- Keeps fingers and straps out of the chain beside a tugger's drive wheel.
- From the wheel's axis: x towards the motor, y up; z outward from the robot's middle.
- Chain and shaft end lie between z 100 and 114. Round the motor's sprocket the chain reaches x 152 and y ±30.
- The wheel, radius 75, covers the rest of the chain from outside; its inner face is at z 120. Above and below, the gap between plate and wheel is open.
- Mounting: a plate's top edge at y 55, z 80 to 90, with M4 threads at x 100 and 134.
- The whole unit turns about the vertical line through x 0, z 0, inside walls 206 mm away. Behind it, from y 54 up, a wall stands only 195 mm away; the unit also rises 10 mm and rocks 3° on its springs.
- Removed for chain work; 400 a year.

From outside, only the part of the chain that the wheel leaves open needs covering. The guard's back edge follows the tyre, 4 mm off it; a straight edge at x 79 would leave 10 mm open beside the chain's runs, at y ±30, and 17 mm at y ±42. The guard ends at x 159, 7 mm past the chain.

It is 1.5 mm DC01, laser-cut and bent once, with a strip of the same sheet welded in. The short leg lies on the plate's top edge and takes two M4 screws from above, so it comes off without moving the wheel. The long leg hangs outside the chain down to y −48, with 7.5 mm between them.

The two legs alone would leave the front end and the underside open, 31.5 mm wide between plate and long leg, with the chain only 7 mm and 18 mm inside. So a 1.5 mm strip is welded inside the long leg, all along its front and lower edges. It reaches in to z 92, 2 mm short of the plate. Underneath it passes the motor's screws by 1 mm (flange 17 mm wide, head 13 mm, up to z 98, at x 82 to 85 and 156 to 159, y ±37); at the front it has two notches round them, which leave at most 6 mm beside a head, 12 mm from the chain. The guard comes off outward.

That leaves the 30 mm gap between plate and wheel, where the chain lies 25 mm below the plate's top edge and 20 mm above its lower one. The guard can't reach in there and still come off past the wheel. So a second 1.5 mm strip, 27 mm high, is asked of the plate's designer, welded to the plate's outer face before the plate is bored: from x 57 back along the top edge to x −48, straight down there, and forward along the lower edge to x 62. It ends at z 117, 3 mm short of the wheel. Its back corners then lie behind the wheel; along the plate's back edge, at x −74, they would stand out past it and leave holes 12 mm wide. Until the plate has this strip, fingers can still reach the chain through that gap.

The walls limit how far out it may stand. With its face at z 123, the far edge is √(159² + 123²) = 201 mm from the turning axis, 5 mm inside them. The wall behind is nearer but starts higher, so the upper front corner is cut back to x 143: √(143² + 123²) = 189 mm, 6 mm inside that wall, and 4 mm when the unit has risen and rocked. The lower front corner is rounded to 12 mm, and tumbling takes the sharpness off the edges before powder coating.

CAD program (CadQuery, mm):

```python
"""Chain guard."""

import cadquery as cq

WHEEL_D = 150
PLATE_IN, PLATE_T = 80, 10
PLATE_HIGH = 55
GUARD_T, GUARD_OUT, GUARD_SCREWS = 1.5, 123, (100, 134)
GUARD_BACK, GUARD_LOW, GUARD_ROUND = 59, -48, 12  # back end of the short leg, lower edge, radius of the lower front corner
STRIP_BACK, STRIP_IN = 64, 92  # the strip welded inside the long leg: its back end, and its inner edge, 2 off the plate
HEAD_AT, HEAD_D, HEAD_TOP = 36.8, 17, 98  # the motor's screws: from its axis along x and y, flange diameter, top
TENSION = 3  # the motor slides outward by this to take up the chain
CLEAR = {3: 3.4, 4: 4.5, 5: 5.5, 6: 6.6, 8: 9, 10: 11, 12: 13.5}
SPROCKET_PITCH = 9.525  # chain pitch
SPROCKET_N = 17  # teeth
CHAIN_PITCH = SPROCKET_PITCH  # pitch
CHAIN_LINKS = 42  # length in pitches, an even number
CHAIN_N1 = SPROCKET_N  # teeth of sprocket 1
CHAIN_C = (CHAIN_LINKS - CHAIN_N1) * CHAIN_PITCH / 2  # distance between the sprockets' axes


top, back, front = PLATE_HIGH + GUARD_T, WHEEL_D / 2 + 4, CHAIN_C + 40

# The guard's outline seen from the side, as a solid block
block = (
    cq.Workplane("XY")
    .polyline([(GUARD_BACK, GUARD_LOW), (front, GUARD_LOW), (front, 24), (front - 16, 44), (front - 16, top), (GUARD_BACK, top)])
    .close()
    .extrude(GUARD_OUT)
)
for x, y, r in [(front, GUARD_LOW, GUARD_ROUND), (front, 24, 2 * GUARD_T), (front - 16, 44, GUARD_T)]:
    block = block.edges("|Z").edges(cq.selectors.NearestToPointSelector((x, y, GUARD_OUT / 2))).fillet(r)

# The bent sheet: a short leg over the plate's top and a long leg outside the chain
middle = (GUARD_BACK + front) / 2
guard = (
    cq.Workplane("YZ", origin=(GUARD_BACK, 0, 0))
    .polyline([
        (top, PLATE_IN),
        (top, GUARD_OUT),
        (GUARD_LOW, GUARD_OUT),
        (GUARD_LOW, GUARD_OUT - GUARD_T),
        (top - GUARD_T, GUARD_OUT - GUARD_T),
        (top - GUARD_T, PLATE_IN),
    ])
    .close()
    .extrude(front - GUARD_BACK)
    .edges("|X")
    .edges(cq.selectors.NearestToPointSelector((middle, top - GUARD_T, GUARD_OUT - GUARD_T)))
    .fillet(GUARD_T)
    .edges("|X")
    .edges(cq.selectors.NearestToPointSelector((middle, top, GUARD_OUT)))
    .fillet(2 * GUARD_T)
    .intersect(block)
)
guard = guard.cut(cq.Workplane("XY").circle(back).extrude(1.5 * GUARD_OUT, both=True))  # the back edge follows the tyre

# The strip closes the underside and the front end; it stops 2 under the short leg, clear of the bend
strip = (
    block.faces("|Z")
    .shell(-GUARD_T)
    .intersect(
        cq.Workplane("XY", origin=(STRIP_BACK, GUARD_LOW, STRIP_IN))
        .box(front - STRIP_BACK, PLATE_HIGH - 2 - GUARD_LOW, GUARD_OUT - GUARD_T - STRIP_IN, centered=False)
    )
)
guard = guard.union(strip)

notches = (  # notches round the motor's front screws
    cq.Workplane("XY", origin=(CHAIN_C + TENSION / 2 + HEAD_AT, 0, PLATE_IN + PLATE_T))
    .pushPoints([(0, -HEAD_AT), (0, HEAD_AT)])
    .slot2D(TENSION + HEAD_D + 2, HEAD_D + 2)
    .extrude(HEAD_TOP + 1 - PLATE_IN - PLATE_T)
)
screws = (
    cq.Workplane("XZ", origin=(0, top, PLATE_IN + PLATE_T / 2))
    .pushPoints([(x, 0) for x in GUARD_SCREWS])
    .circle(CLEAR[4] / 2)
    .extrude(GUARD_T)
)

result = guard.cut(notches).cut(screws)
```
